Please hold the camera in the nose of our surveillance drone. It looks forward and down, 60° below the horizon, through a fixed window, so its position matters.

Use the tray's top face as datum, midway between two M3 holes at y ±12 mm, with x forward. The middle of the camera's back is at x 33.5, 56.4 mm up. The back has four M3 threads on a 20 mm square. Motor vibration blurs the picture, so the camera hangs in rubber grommets made for a 6 mm hole in a 1.5 mm panel; their flanges are 1.5 mm thick.

A battery stop shares the two tray screws and lies on top of this part's foot, reaching from x -9 to x 5.5. Allow for 0.3 kg at the camera and 3 g, so 8.8 N, acting about 42 mm ahead of the datum. One per aircraft, 30 a year.

The grommets call for a 1.5 mm panel, and the camera's angle calls for a sloping one. One strip of 1.5 mm 5052-H32, laser-cut and bent twice, gives both and needs no tooling.

The foot lies flat on the tray, then the strip turns up 90° at x 9.5, which leaves flat room for the battery stop. About 44 mm up it bends forward into a flange that rises at 30°. The camera's back hangs parallel to this flange, 1.5 mm below it, which is the thickness of the grommet's rim.

The load acts about 32 mm ahead of the upright: 8.8 × 32 = 282 N mm. On a 36 mm wide strip with 13.5 mm³ that is 21 N/mm², so plain sheet without ribs is strong enough.

The flange has four 6 mm holes on the 20 mm square and runs 16 mm past their centre, so the front grommets have material round them.

CAD program (FreeCAD, mm):

```python
"""Camera bracket. x runs from the aircraft's origin, so the brief's datum lies at x 193.5 here; z 0 is the tray's top face."""

import math
import FreeCAD as App
import Part
from FreeCAD import Vector

WING_TOP, WING_BOTTOM = (1, (18, 24, 17, 10, 6)), (1, (10, 9.5, 8.5, 10, 7))  # reflexed, 11% thick
BODY_TOP, BODY_BOTTOM = (0.5, (130, 150, 160, 95, 130)), (0.5, (155, 195, 250, 185, 95))
WING_Z, TRAILING_EDGE = 122, 1.2
ROOT_Y, KINK_Y, TIP_Y = 135, 300, 635
ROOT_ROW = (ROOT_Y, 123, -233, 0, 0, 26, 13, 0)
KINK_ROW = (KINK_Y, 22, -254, 0, 0, 21, 10, 0)
TIP_ROW = (TIP_Y, -140, -310, -3, 3, 12, 6, 0)  # 2 degrees of washout
BODY_ROWS = [
    (0, 283, -352, -36, -4, 70, 100, 1),
    (15, 279, -349, -35, -4, 68, 99, 1),
    (30, 267, -339, -32, -3, 63, 97, 0.95),
    (45, 245, -322, -27, -2, 56, 94, 0.85),
    (60, 215, -305, -20, -1, 48, 88, 0.7),
    (75, 183, -288, -11, 0, 39, 77, 0.55),
    (90, 158, -271, -4, 0, 32, 56, 0.38),
    (105, 143, -253, -1, 0, 29, 31, 0.2),
    (120, 132, -239, 0, 0, 27, 17, 0.06),
    ROOT_ROW,
]
M3_CLEAR = 3.4
PLY, TRAY_Z = 3, 44
BRACKET_SCREWS = (193.5, 12)
WINDOW_X = 255
CAMERA_TILT = 30
LENS, LENS_DEPTH, CAMERA, CAMERA_SCREWS = (22, 16), 8, 32, 20
BRACKET_X, BRACKET_W, BRACKET_T, BRACKET_R, BRACKET_PAST = (185, 203), 36, 1.5, 2, 16
GROMMET_HOLE = 6
GROMMET_F = 1.5


def ordinate(shape, u):
    power, weights = shape
    return math.sqrt(u) * (1 - u) ** power * sum(w * math.comb(4, k) * u**k * (1 - u) ** (4 - k) for k, w in enumerate(weights))


def fullest(shape):
    return max(ordinate(shape, k / 200) for k in range(201))


def height(row, u, side):
    """The upper (1) or lower (-1) surface above WING_Z, at u of the row's chord."""
    nose, tail, over, under, share = row[3:8]
    wing, body, size = (WING_TOP, BODY_TOP, over) if side > 0 else (WING_BOTTOM, BODY_BOTTOM, under)
    half = size * ((1 - share) * ordinate(wing, u) / fullest(wing) + share * ordinate(body, u) / fullest(body))
    return nose + (tail - nose) * u + side * (half + u * TRAILING_EDGE / 2)


def between(a, b, t):
    return tuple(p + (q - p) * t for p, q in zip(a, b))


def skin_z(x, y, side):
    """The height of the skin over a point of the plan."""
    rows = [*BODY_ROWS, KINK_ROW, TIP_ROW]
    a, b = next((a, b) for a, b in zip(rows, rows[1:]) if abs(y) <= b[0])
    row = between(a, b, (abs(y) - a[0]) / (b[0] - a[0]))
    return WING_Z + height(row, (row[1] - x) / (row[1] - row[2]), side)


def paired(points):
    return [(x, side * y) for x, y in points for side in (1, -1)]


WINDOW = App.Placement(Vector(WINDOW_X, 0, skin_z(WINDOW_X, 0, -1)), App.Rotation(Vector(0, 1, 0), -CAMERA_TILT))  # z points into the nose
CAMERA_BACK = WINDOW * App.Placement(Vector(0, 0, LENS_DEPTH + LENS[1] + CAMERA), App.Rotation())


def square(pitch):
    return [(a * pitch / 2, b * pitch / 2) for a in (1, -1) for b in (1, -1)]


BRACKET = App.Placement(Vector(0, 0, TRAY_Z + PLY), App.Rotation())
BRACKET_FACE = BRACKET.inverse() * CAMERA_BACK * App.Placement(Vector(0, 0, GROMMET_F), App.Rotation())  # the flange's face toward the camera
BRACKET_REACH = (BRACKET_FACE.Base.x - BRACKET_X[1]) / math.cos(math.radians(CAMERA_TILT))
BRACKET_KNEE = BRACKET_FACE.Base.z - BRACKET_REACH * math.sin(math.radians(CAMERA_TILT))
CAMERA_HOLES = square(CAMERA_SCREWS)

(heel, upright), t = BRACKET_X, BRACKET_T
ends = [BRACKET_FACE.multVec(Vector(BRACKET_PAST, 0, z)) for z in (0, t)]
knee = [(upright, BRACKET_KNEE), (upright - t, BRACKET_KNEE + t * math.tan(math.radians(45 - CAMERA_TILT / 2)))]

side = [(heel, 0), (upright, 0), knee[0], *[(p.x, p.z) for p in ends], knee[1], (upright - t, t), (heel, t)]
profile = Part.makePolygon([Vector(x, -BRACKET_W / 2, z) for x, z in side + side[:1]])
bracket = Part.Face(profile).extrude(Vector(0, BRACKET_W, 0))
for corner, radius in (((upright, 0), BRACKET_R + t), ((upright - t, t), BRACKET_R), (knee[0], BRACKET_R), (knee[1], BRACKET_R + t)):
    middle = Vector(corner[0], 0, corner[1])
    bracket = bracket.makeFillet(radius, [e for e in bracket.Edges if e.CenterOfMass.distanceToPoint(middle) < 0.001])

holes = [Part.makeCylinder(M3_CLEAR / 2, 4 * t, Vector(x, y, -2 * t)) for x, y in paired([BRACKET_SCREWS])]
for x, y in CAMERA_HOLES:
    hole = Part.makeCylinder(GROMMET_HOLE / 2, 4 * t, Vector(x, y, -2 * t))
    holes.append(hole.transformed(BRACKET_FACE.toMatrix()))

result = bracket.cut(holes)
Part.show(result)
```
